- Bearing between a swinging wheel arm and its fixed pin. Four to a robot, 200 a year.
- The arm's cheek is 2 mm sheet with a 10 mm hole; the space behind it is free.
- The pin is hardened and ground, 7.97 mm across.
- A fixed bracket ear faces the cheek's outside, 1.5 mm away. The arm must not rub on it.
- Movement: 7.5° in all, at door sills and ramps only.
- Load: about 130 N across the pin and 27 N along it.
- Lint and damp from floor cleaning get in; nobody will grease it.

Slow, small swings without grease suit acetal on a hardened pin, and a part this small is quickly turned from rod.

The sheet is only 2 mm thick, too short for a bearing. The barrel therefore runs 4 mm, through the hole and 2 mm beyond. With the flange the bore is 5 mm long, but pressing narrows it mainly in the sheet, so a new bush carries the pin on little more than those 2 mm: 130 N over 8 x 2 mm is about 8 MPa, which acetal bears at such slow swings. As the bore wears in, the contact spreads toward the full 5 mm and about 3 MPa.

The barrel is 10.08 mm across, a press fit of 0.08, with a 0.3 mm lead to start it. Pressing closes the bore, so it is turned to 8.15 mm and should end near 8.06 in the sheet, which leaves about 0.09 mm on the pin there.

The flange, 15 mm across and 1 mm thick, takes the end thrust and keeps steel off steel, with 0.5 mm left to the ear.

The part in FreeCAD (millimetres):

```python
"""Bush."""

import FreeCAD as App
import Part
from FreeCAD import Vector

BUSH_BORE = 8.15  # pressing closes it to about 8.06 in the sheet
BUSH_D, BUSH_GRIP, BUSH_L, BUSH_LEAD, BUSH_FLANGE = 10, 0.08, 4, 0.3, (15, 1)


r, bore, lead = (BUSH_D + BUSH_GRIP) / 2, BUSH_BORE / 2, BUSH_LEAD
corners = [(bore, -BUSH_L), (r - lead, -BUSH_L), (r, lead - BUSH_L), (r, 0), (BUSH_FLANGE[0] / 2, 0),
           (BUSH_FLANGE[0] / 2, BUSH_FLANGE[1]), (bore, BUSH_FLANGE[1])]
points = [Vector(u, 0, v) for u, v in corners]
outline = Part.Face(Part.makePolygon(points + points[:1]))
bush = outline.revolve(Vector(0, 0, 0), Vector(0, 0, 1), 360)

result = bush
Part.show(result)
```
